A sensor on the forklift's carriage tells whether a pallet is there. Design its housing. Seen from the front: x right, y up, z towards you, from the middle of the housing's back.

- It hangs from a steel bar with its underside at y 97.5; M5 threads at x ±80, z 58.
- Lid, 244 × 195 with corners of 6, centred: underside at z 71, over a seal squeezed to 2. Screws at x ±105, y ±80.5 reach 16 into the housing. Ribs hang 7 below the lid.
- Board 70 × 50, holes at ±30 and ±20.
- Two snap-in ranging heads, 18 across and 26 deep, for a 5 wall: one looks ahead, one 45° down. Both need a free view below the lid.
- One M16 cable gland, pointing down.

Room: down to y −187, forward to z 113; below y −172, forks leave only x ±118. Shocks, rain, dust. 150 a year.

The heads must look out below the lid, so the housing needs a hollow nose under its main box. A mould would want slides for that, and 150 a year don't pay for them. I print it in PA12 powder, which is tough enough for a carriage's shocks.

The box is 69 high with 3 walls. Corner posts 23 wide take the lid screws in 3.2 holes, 20 deep. Four bosses hold the board 12 off the back.

The nose is 80 wide and hangs 80 down, to y −177.5, between the forks. Its front is 5 thick for the snap-in heads. One sits in the flat front; below it the front is cut back at 45°, which aims the second. An opening between nose and box passes their leads.

Two 5.5 holes in the top wall take the screws to the bar, and a 16.3 hole in the bottom takes the gland, where water drips off.

Left open, these holes would let rain in: water creeps under the bar and down past the M5 screws, which have 0.5 play in their holes, and past the heads, which have 0.2. So each screw gets a bonded sealing washer under its head, inside the top wall. It is 10 across and ends at z 63, 1 short of the lid's ribs. Each head gets a bead of silicone round its hole before it is snapped in, of the neutral kind, which doesn't corrode the electronics. Whoever changes a head lays a new bead.

The model, in build123d:

```python
"""Pallet case."""

from math import radians, tan
from build123d import *

SIDES = (-1, 1)
CUT = Mode.SUBTRACT
BAR_X = 418
BACKREST_D = 80
CASE_WALL = 3
LID_H = 14
LID_SCREW = 17
GASKET_GAP = 2
BOARD_Z = 12
BOARD_HOLE = 5
PALLET, PALLET_X, POD = (244, 195, 85), 385, (-116, -36)
PALLET_BOARD = (70, 50)
POD_WALL = 5


def aim(origin, z, x=None):
    return Location(Plane(origin, x_dir=x, z_dir=z))


def both_halves(half):
    """Corners on the +v side of a shape, followed by their mirror images."""
    return [*half, *((u, -v, *r) for u, v, *r in half[::-1] if v)]


def left_and_right(half):
    """Corners on the +u side of a shape, followed by their mirror images."""
    return [*half, *((-u, v, *r) for u, v, *r in half[::-1] if u)]


def outline(corners, plane=Plane.XY):
    """A sketch through corners (u, v), or (u, v, radius) where they are rounded."""
    with BuildSketch(plane) as sketch:
        with BuildLine():
            Polyline(*[c[:2] for c in corners], close=True)
        make_face()
        for u, v, radius in (c for c in corners if len(c) > 2):
            fillet(sketch.vertices().sort_by_distance((u, v, 0))[0], radius)
    return sketch.sketch


def rounded(width, height, radius, plane=Plane.XY, centre=(0, 0)):
    with BuildSketch(plane) as sketch:
        with Locations(centre):
            RectangleRounded(width, height, radius)
    return sketch.sketch


def block(x, y, z, mode=Mode.ADD):
    """A box between two values along each axis."""
    with Locations(tuple(sum(span) / 2 for span in (x, y, z))):
        Box(*(abs(span[1] - span[0]) for span in (x, y, z)), mode=mode)


def holes(diameter, mouths, way, depth):
    """Holes from each mouth along way."""
    with Locations(*[aim(mouth, way) for mouth in mouths]):
        Cylinder(diameter / 2, depth, align=(Align.CENTER, Align.CENTER, Align.MIN), mode=CUT)


def way(frame, *direction):
    """A direction of a local frame, in the housing's."""
    return tuple((frame * Pos(*direction)).position - frame.position)


PALLET_SCREW_Y = 80


def corners_of(size, inset):
    return [(k * (size[0] / 2 - inset), s * (size[1] / 2 - inset)) for k in SIDES for s in SIDES]


def rim_height(size):
    return size[2] - LID_H - GASKET_GAP


def room(size, low, high, wall=CASE_WALL, post=LID_SCREW + 6):
    """Cuts the inside of a lid, gasket or printed case, and leaves the corner posts."""
    x, y = size[0] / 2 - wall, size[1] / 2 - wall
    px, py = size[0] / 2 - post, size[1] / 2 - post
    quarter = [(x, py), (px, py, 6), (px, y)]
    extrude(outline(both_halves(left_and_right(quarter)), Plane.XY.offset(low)), high - low, dir=(0, 0, 1), mode=CUT)


def board_bosses(places):
    with Locations(*[(x, y, CASE_WALL) for x, y in places]):
        Cone(3.2, 3, BOARD_Z - CASE_WALL, align=(Align.CENTER, Align.CENTER, Align.MIN))
    holes(2.2, [(x, y, BOARD_Z) for x, y in places], (0, 0, -1), BOARD_Z - CASE_WALL)


PALLET_SCREW_Z = BAR_X + BACKREST_D / 2 - 15 - PALLET_X
HEADS = [aim((POD[0] + 22, -PALLET[1] / 2 - 25, 69), (0, 0, 1)), aim((POD[0] + 58, -PALLET[1] / 2 - 65, 54), (0, -1, 1))]

width, height, _ = PALLET
(right, left), low = POD, -height / 2
with BuildPart() as part:
    extrude(rounded(width, height, 6), rim_height(PALLET))
    room(PALLET, CASE_WALL, rim_height(PALLET))
    board_bosses(corners_of(PALLET_BOARD, BOARD_HOLE))
    holes(3.2, [(x, y, rim_height(PALLET)) for x, y in corners_of(PALLET, LID_SCREW)], (0, 0, -1), 20)
    pod = [(low + 1, 15), (low + 1, 69), (low - 50, 69), (low - 80, 39), (low - 80, 15)]
    extrude(outline(pod, Plane.YZ.offset(right)), left - right, dir=(1, 0, 0))
    ease = POD_WALL * tan(radians(22.5))
    hollow = [(low - 2, 19), (low - 2, 69 - POD_WALL), (low - 50 + ease, 69 - POD_WALL), (low - 80 + POD_WALL, 39 - ease), (low - 80 + POD_WALL, 19)]
    extrude(outline(hollow, Plane.YZ.offset(right + 4)), left - right - 8, dir=(1, 0, 0), mode=CUT)
    block((right + 30, left - 6), (low - 4, low + CASE_WALL), (22, 60), CUT)
    for head in HEADS:  # each is snapped in on a bead of neutral silicone
        holes(18.2, [head.position], way(head, 0, 0, -1), 7)
    holes(5.5, [(s * PALLET_SCREW_Y, height / 2, PALLET_SCREW_Z) for s in SIDES], (0, -1, 0), CASE_WALL)  # sealed from inside by bonded washers
    holes(16.3, [(-10, low, 30)], (0, 1, 0), CASE_WALL)

result = part.part
```
